The cooling intake on the vehicle's rear armour needs a hard cowl. It stops lead-core ball from behind, fired from 100 m and more, and lets air in from below only. A fan of 185 m³/h free flow sits behind it, and the filter is changed often, without tools.

Datum: the armour's outer face and the intake's centre.
- The intake is 128 mm square; the filter stands 4 mm out of it.
- Two M8 studs, 80 mm long, stand 78 above and below the centre.
- A splash lip 158 wide, 16 deep and 6 thick has its underside 92 below the centre and must fit inside the mouth.
- A separate roof, welded on, closes the top; the lid's skirt begins 103 above the centre.
- Other fittings leave 110 free to each side, and the tyres reach 127 out. Only the heads of two M8 armour screws, 98 to each side and 90 above the centre, come nearer: they leave 91.

Build 60 a year, for mud and rain.

Three sides of a box are wanted, so I bend one 6 mm plate of 450 HB wear steel to a U and save two welded corners. This steel cracks in tight bends; the inside radius is 24 mm, four times the thickness.

The U is 172 mm wide, which leaves 160 inside for the lip with 1 mm at each end. It is 184 mm high and covers the intake by 28 mm above and below. With the lower edge level with the lip's underside, the lip stands in the mouth.

Depth settles the airflow. At 64 mm there are 42 mm between lip and back, about 65 cm² after the rounded corners. The fan's free flow would pass at 8 m/s, and less through the filter. The studs then stand 16 mm out of the back, enough for wing nuts. Their holes are 10 mm, so the cowl slips on easily.

The part in build123d (millimetres):

```python
"""Vent baffle. With its roof it is a cowl over the intake, open only below. It comes off by two wing nuts, and the filter then lies free."""

from build123d import *

ARMOUR = 6
HARD_BEND = 24
CLEAR = {3: 3.4, 4: 4.5, 5: 5.5, 6: 6.6, 8: 9, 10: 11, 12: 12.5, 20: 22}  # clearance holes
BAFFLE_W = 172
BAFFLE_H = 184
BAFFLE_DEEP = 64
COWL_STUDS = 156


def outline(points):
    """A polygon; a corner given as (x, y, radius) is rounded."""
    with BuildSketch() as shape:
        Polygon(*[p[:2] for p in points], align=None)
        for p in points:
            if len(p) == 3:
                fillet(shape.vertices().sort_by_distance((p[0], p[1], 0))[0], p[2])
    return shape.sketch


def bent_section(line, thick, radius):
    """The section of a bent sheet that lies to the left of the line, with that inside radius at each bend."""
    points = [Vector(p) for p in line]
    ways = [(b - a).normalized() for a, b in zip(points, points[1:])]
    near, far = [], []
    for k, p in enumerate(points):
        a, b = ways[max(k - 1, 0)], ways[min(k, len(ways) - 1)]
        q = p + Vector(-a.Y - b.Y, a.X + b.X) * (thick / (1 + a.dot(b)))
        turn = a.cross(b).Z
        radii = ((), ()) if abs(turn) < 1e-6 else ((radius + thick,), (radius,)) if turn > 0 else ((radius,), (radius + thick,))
        near.append((p.X, p.Y, *radii[0]))
        far.append((q.X, q.Y, *radii[1]))
    return outline(near + far[::-1])


def channel(width, deep, length):
    """Hard plate bent to a U: its back lies on z = 0, and its legs end at z = deep."""
    with BuildPart() as bent:
        with BuildSketch(Plane.XZ):
            add(bent_section([(-width / 2, deep), (-width / 2, 0), (width / 2, 0), (width / 2, deep)], ARMOUR, HARD_BEND))
        extrude(amount=length / 2, both=True)
    return bent.part


with BuildPart() as baffle:
    add(channel(BAFFLE_W, BAFFLE_DEEP, BAFFLE_H))
    with Locations((0, COWL_STUDS / 2), (0, -COWL_STUDS / 2)):
        Hole(CLEAR[8] / 2 + 0.5)

result = baffle.part
```
